A plastic lid closes the electronics end of a robot joint and must keep out splashing coolant to IP54 between 0 and 50 °C. The housing's rim is a flat, oval land, 130.7 × 119.4 mm outside and 3.4 mm wide at its narrow sides; the lid has a ledge over the outer 1.9 mm of that land, and metal posts under its four M3 screws fix the gap between ledge and land at 2 mm. We need 12,000 seals a year that fill this gap without bending the lid between the screws, and that survive the lid being taken off for service.

The posts set the gap, so the seal has to make its own pressure without lifting a thin lid between four screws. Soft closed-cell EPDM foam does that, and it doesn't soak up water. Oil swells EPDM, so its life in oily coolant has to be tested.

The sheet is 3 mm thick and is squeezed to 2 mm under the ledge, a third of its height. That leaves room for moulding and casting errors in the gap.

The ring is 2.8 mm wide at the oval's narrow sides. It starts 0.1 mm inside the land's outer edge and stops 0.5 mm short of its inner edge, so it neither shows outside nor hangs into the electronics. It is cut in one piece on a steel-rule die: an oval of 130.4 × 119.2 mm outside, with no butt joint to leak.

CAD program (build123d, mm):

```python
"""Large lid gasket."""

import math
from types import SimpleNamespace
from build123d import *

LONG_POST, MIDDLE_POST, SHORT_POST = 14, 10, 6  # standoffs under the lid screws
LARGE = SimpleNamespace(
    # N m at the output. Rated: the motor's 1.65 x 101 x 0.72; the gear bears a mean of 140 and repeated peaks of 204, and has its full life at 87
    name="Large", rated=120, peak=150,
    r=58, mouth=-63.5, taper=0.017, wall=3.4, port=62.3, port_web=8, band=12, blend_flat=16, blend_low=4.5, blend_high=2.5,
    seam=35.5, seam_slope=24, lid_top=65, lid_slope=6.5, lid_r=57.7, lid_round=16, lid_round_port=5.5,
    post_r=51, posts=(45, 135, 225, 315), lid_posts=(LONG_POST, SHORT_POST, SHORT_POST, LONG_POST),
    # Size 25 gear, motor, brake and encoders
    gear_r=55, gear_screw=4, gear_screws=12, outer_circle_r=51, inner_circle_r=38, outer_screw=30, inner_screw=25, inner_seat=-63.5,
    flange_floor=-63.5, tube_end=-68, ring=(-57, -47), ring_r=42.5, mesh_r=32, brim=3, o_rings=(68, 95), cord=0.8,
    race=(-45, -28.5), race_step=(43.5, -43), roller_r=43, roller=4,
    bulkhead=(-21.5, -14.5), stator_r=40, gap_r=23.5, stack=(-16, 8), end_turn=4.5, can_wall=4,
    bearing=(25, 37, 7), inner_ring_r=14.4, rear=13.5, nose_seal=(24, 32, 4), plate_seal=(25, 32, 4), rotor_seat_r=14, shaft_bore=20.5,
    tube_r=9.3, tube_bore=15, tube_bearing=(17, 23, 4), star_r=36, star_t=1.9, shim_r=19, pin_r=34.5, solenoid_at=90, solenoid_seat=30, leads_at=337.5,
    post_top=37, carrier_r=42, carrier_at=22.5, carrier_open=(), readers_at=315,
    motor_track=(17, 21), output_track=(10.5, 14.5), board_r=54.5, wire_hole=13, hub_press=0.025, tube_press=0.03)
SMALL = SimpleNamespace(
    name="Small", rated=20, peak=28,
    r=38, mouth=-50, taper=0.01, wall=3, port=42.7, port_web=3, band=7, blend_flat=12, blend_low=9, blend_high=2.5,
    seam=25, seam_slope=23, lid_top=56.5, lid_slope=1, lid_r=37, lid_round=7, lid_round_port=7,
    post_r=31, posts=(60, 180, 300), lid_posts=(MIDDLE_POST,) * 3,
    # Size 17 gear, motor, brake and encoders
    gear_r=36, gear_screw=3, gear_screws=8, outer_circle_r=33, inner_circle_r=27, outer_screw=25, inner_screw=14, inner_seat=-47.3,
    flange_floor=-50.3, tube_end=-50.3, ring=(-45, -38.5), ring_r=30, mesh_r=21.6, brim=2.5, o_rings=(47, 60), cord=0.6,
    race=(-35, -22.5), race_step=(29.5, -31.5), roller_r=27.5, roller=2.5,
    bulkhead=(-17, -10.5), stator_r=25, gap_r=15, stack=(-12, 4), end_turn=3.5, can_wall=3,
    bearing=(17, 26, 5), inner_ring_r=9.95, rear=8.5, nose_seal=(16, 22, 3), plate_seal=(17, 23, 3), rotor_seat_r=9.5, shaft_bore=13.5,
    tube_r=6.5, tube_bore=10, tube_bearing=(12, 18, 4), star_r=25.5, star_t=1.21, shim_r=14, pin_r=24, solenoid_at=120, solenoid_seat=22, leads_at=240,
    post_top=29, carrier_r=31, carrier_at=30, carrier_open=(60, 155), readers_at=0,
    motor_track=(13, 17), output_track=(7.2, 11.2), board_r=34.8, wire_hole=10, hub_press=0.02, tube_press=0.02)
GASKET = 3
GASKET_EDGES = (-0.1, -2.9)
LOCK_RING = 2
SHIM = 0.76
FRICTION = 0.8
HUB_STEP = 0.75
RETAINER = (1.5, 0.5)
RETAINER_GROOVE = (0.3, 0.6)
RETAINER_LAND = 0.9
SPRING_CUP_T = 0.8
SPRING_CUP_GAP = 0.5
BOARD_POST = 6
AIR_GAP = 0.5
OUTPUT_RING = 2
CARRIER_LAND = 3.5
WEAR_T = 0.8
for s in (LARGE, SMALL):
    s.wear_face = s.mouth + WEAR_T
    s.rear_top = s.rear + s.bearing[2]
    s.star = s.rear_top + LOCK_RING + SHIM + FRICTION
    s.spring = s.star + s.star_t + FRICTION + SHIM
    s.retainer = s.spring + SPRING_CUP_GAP + SPRING_CUP_T
    s.hub, s.hub_seat_r = s.retainer + RETAINER[1] + RETAINER_LAND, s.bearing[0] / 2 - HUB_STEP
    s.board = s.post_top + BOARD_POST
    s.track = s.post_top + CARRIER_LAND - AIR_GAP
    s.tube_shoulder = s.track - OUTPUT_RING - s.tube_bearing[2]
    s.shaft_end = s.tube_shoulder - 0.5
    s.cam = (s.ring[0] + 0.8, s.ring[1] + 6)
    s.cam_face = s.cam[0] + RETAINER_LAND + RETAINER_GROOVE[1]
    s.plate = s.race[1] + s.brim
    s.can_r = s.stator_r + s.can_wall
    s.rim_r = s.r + s.taper * (s.seam - s.mouth)
s = LARGE

with BuildPart() as part:
    with BuildSketch():
        for r, mode in zip((s.rim_r + out for out in GASKET_EDGES), (Mode.ADD, Mode.SUBTRACT)):
            Ellipse(r / math.cos(math.radians(s.seam_slope)), r, mode=mode)
    extrude(amount=GASKET)

result = part.part
```
